- Moving block of a cup lift, with 250 mm of travel at 80 mm/s; one per machine, 300 a year.
- Datum: lead screw axis, at the slider's top face; x sideways, y toward the column.
- It runs on two 12 mm shafts at x ±31, y 0, in ball bushings 21 mm outside and 57 mm long.
- The 8 mm screw passes through. Its nut, 10.2 mm across, dips 2 mm below the top face.
- A plate on top, fixed by M4 screws at x ±16, y ±15, carries a swing arm: about 1 kg, centred 60 mm in front, and a 0.3 kg cup up to 210 mm in front.
- The column's face is at y 27.
- A clip for three leads belongs on the right side, near y −16, 35 mm down, on an M4 screw.
- A rubber buffer, 15 mm across, stops the underside at x −36, y 16.

In normal running the overhang sets the load: 0.3 × 9.81 × 0.21 + 1 × 9.81 × 0.06 = 1.2 N m. Over 38 mm, two thirds of the bushings' length, that is a couple of about 32 N, shared by two, so stiffness and alignment matter more than strength.

One block of 6061 holds both bushings over their whole length. It is 92 × 44 × 57 mm: 4.5 mm of wall remain outside the bores, and 5 mm of air to the column. Both 21 mm bores are made in one set-up, and retaining compound holds the bushings, so no clips or grooves are needed.

A 14 mm hole clears both screw and nut. The nut sits in the plate above, not here, so the hole needs no accuracy.

Four M4 threads, 12 mm deep, take the plate. The clip's thread enters the right face 16 mm in front of the shafts, where it passes the bushing bore with about 4 mm of metal between. The block is anodised.

CAD program (CadQuery, mm):

```python
"""Lift slider."""

import cadquery as cq

LEAD_IN = 0.5  # chamfer at both mouths of the bushing bores

COLUMN_W = 100
LIFT_SHAFT_DX = 31
LIFT_BUSH = (21, 57)
SLIDER_D = 44
SLIDER_SCREWS = (32, 30)

LIFT_SHAFTS = [(-LIFT_SHAFT_DX, 0), (LIFT_SHAFT_DX, 0)]
SLIDER_W = COLUMN_W - 8
SLIDER_CLIP_AT = (SLIDER_W / 2, -16, -35)

result = (
    cq.Workplane("XY")
    .rect(SLIDER_W, SLIDER_D)
    .extrude(-LIFT_BUSH[1])
    .faces(">Z")
    .workplane(origin=(0, 0, 0))
    .pushPoints(LIFT_SHAFTS)
    .hole(LIFT_BUSH[0])
    .edges("%CIRCLE")
    .chamfer(LEAD_IN)
    .faces(">Z")
    .workplane(origin=(0, 0, 0))
    .hole(14)
    .faces(">Z")
    .workplane(origin=(0, 0, 0))
    .rect(*SLIDER_SCREWS, forConstruction=True)
    .vertices()
    .hole(4, 12)
    .copyWorkplane(cq.Workplane("YZ", origin=SLIDER_CLIP_AT))
    .circle(4 / 2)
    .cutBlind(-10)
)
```
